One circuit board runs a toy quadcopter and wires up its four motors without a harness; design its outline and holes, for 200,000 a year. From its centre, 6 mm motors pass through it at x, y ±18, each with a pair of 0.5 mm leads rising on the side nearest the centre, to be soldered from above, and a chip light sits under it 3.75 mm outward of each motor axis. It drops over 1.0 mm dowels at (5.7, 10.3) and (-5.7, -10.3), is clamped between two shells by 1.2 mm screws 16.5 mm out on the diagonals, and carries a switch with 0.8 mm pegs at x ±1.5, y -8.93, and two 0.8 mm cell leads near the -y edge; the shells' four sides curve inwards, leaving room up to arcs of 22.0 mm radius centred 33.1 mm out on the x and y axes. A charging socket 4.25 mm wide is soldered under the middle of the -y edge, and over it the room ends in a straight line at y -11.2.

Reaching every motor within waisted sides gives an X. It is FR4, 0.8 mm thick, etched in four layers and routed, since the arms and the rings at their ends leave little width for copper.

The sides follow the shells' curves 0.15 mm inside the room, except for a short straight stretch in the middle of the -y side, at y -11.05 over the charging socket. Each motor passes a 6.2 mm hole with a 0.75 mm web round it, and a 2.5 mm wide tab beyond carries the light. A notch of 0.75 mm radius on the ring's inner side lets the leads up beside the can. Their stripped ends bend over into two 0.4 mm holes, 6.4 mm from the motor's axis and 1.5 mm apart.

Dowel holes are 1.1 mm and screw holes 1.4 mm, so the dowels locate the board and the screws only clamp. The switch's pegs get 0.9 mm holes, and so do the cell leads. The corners where arms meet rings are rounded to 0.6 mm.

The part in CadQuery (millimetres):

```python
"""Flight board."""

import math
import cadquery as cq

PITCH = 36
ARM = PITCH / math.sqrt(2)
ARM_ANGLES = (45, 135, 225, 315)
WAIST = 11.9
FLANK_R = 21.2
FLANK_AT = WAIST + FLANK_R
POD_R = 4.4
DOWELS = ((5.7, 10.3), (-5.7, -10.3))
DOWEL_HOLE_D = 1.1
SCREW_AT = 16.5
CLEAR_D = 1.4
BOARD_T = 0.8
BOARD_INSET = 0.95
BOARD_CORNER = 0.6
RING_D, RING_WEB, TAB_W = 6.2, 0.75, 2.5
NOTCH_AT, NOTCH_R = 3, 0.75  # the motor leads pass through each ring here
BOARD_FRONT = -11.05  # the short straight stretch of the -y edge, over the charging socket
LEAD_HOLE_AT, LEAD_HOLE_Y, LEAD_HOLE_D = 6.4, 0.75, 0.4
CELL_HOLES, CELL_HOLE_D = ((5.3, -6.9), (5.3, -8.8)), 0.9  # plus, minus
SWITCH_Y = -8.6
PEG_HOLE_D = 0.9
PEG_X = 1.5
PEG_Y = -0.33


def board_outline():
    """The X of the board with its four rings and light tabs."""
    ring_r = RING_D / 2 + RING_WEB
    flanks = cq.Workplane("XY").polarArray(FLANK_AT, 0, 360, 4).circle(FLANK_R + BOARD_INSET).extrude(BOARD_T)
    front = cq.Workplane("XY").center(0, BOARD_FRONT / 2).rect(WAIST, -BOARD_FRONT).extrude(BOARD_T)
    rings = cq.Workplane("XY").polarArray(ARM, 45, 360, 4).circle(ring_r).extrude(BOARD_T)
    tabs = cq.Workplane("XY").polarArray(ARM + POD_R / 2, 45, 360, 4).rect(POD_R, TAB_W).extrude(BOARD_T)

    def on_ring(edge):
        c = edge.Center()
        return math.hypot(abs(c.x) - PITCH / 2, abs(c.y) - PITCH / 2) < ring_r + 0.01

    return (
        cq.Workplane("XY")
        .circle(ARM)
        .extrude(BOARD_T)
        .cut(flanks)
        .union(front)
        .union(rings)
        .union(tabs)
        .edges("|Z")
        .filter(on_ring)
        .fillet(BOARD_CORNER)
    )


def ring_hole():
    """A motor's hole in the board, with the notch for its leads."""
    notch = cq.Workplane("XY").center(-NOTCH_AT, 0).circle(NOTCH_R).extrude(BOARD_T)
    return cq.Workplane("XY").circle(RING_D / 2).extrude(BOARD_T).union(notch)


board = board_outline()

# the holes of one arm, laid along +x
lead_x = ARM - LEAD_HOLE_AT
motor_hole = ring_hole().translate((ARM, 0, 0))
lead_holes = (
    cq.Workplane("XY")
    .pushPoints([(lead_x, -LEAD_HOLE_Y), (lead_x, LEAD_HOLE_Y)])
    .circle(LEAD_HOLE_D / 2)
    .extrude(BOARD_T)
)
screw_hole = cq.Workplane("XY").center(SCREW_AT, 0).circle(CLEAR_D / 2).extrude(BOARD_T)
for angle in ARM_ANGLES:
    for hole in (motor_hole, lead_holes, screw_hole):
        board = board.cut(hole.rotate((0, 0, 0), (0, 0, 1), angle))

pegs = [(-PEG_X, SWITCH_Y + PEG_Y), (PEG_X, SWITCH_Y + PEG_Y)]
for points, diameter in ((DOWELS, DOWEL_HOLE_D), (pegs, PEG_HOLE_D), (CELL_HOLES, CELL_HOLE_D)):
    board = board.cut(cq.Workplane("XY").pushPoints(points).circle(diameter / 2).extrude(BOARD_T))

result = board
```
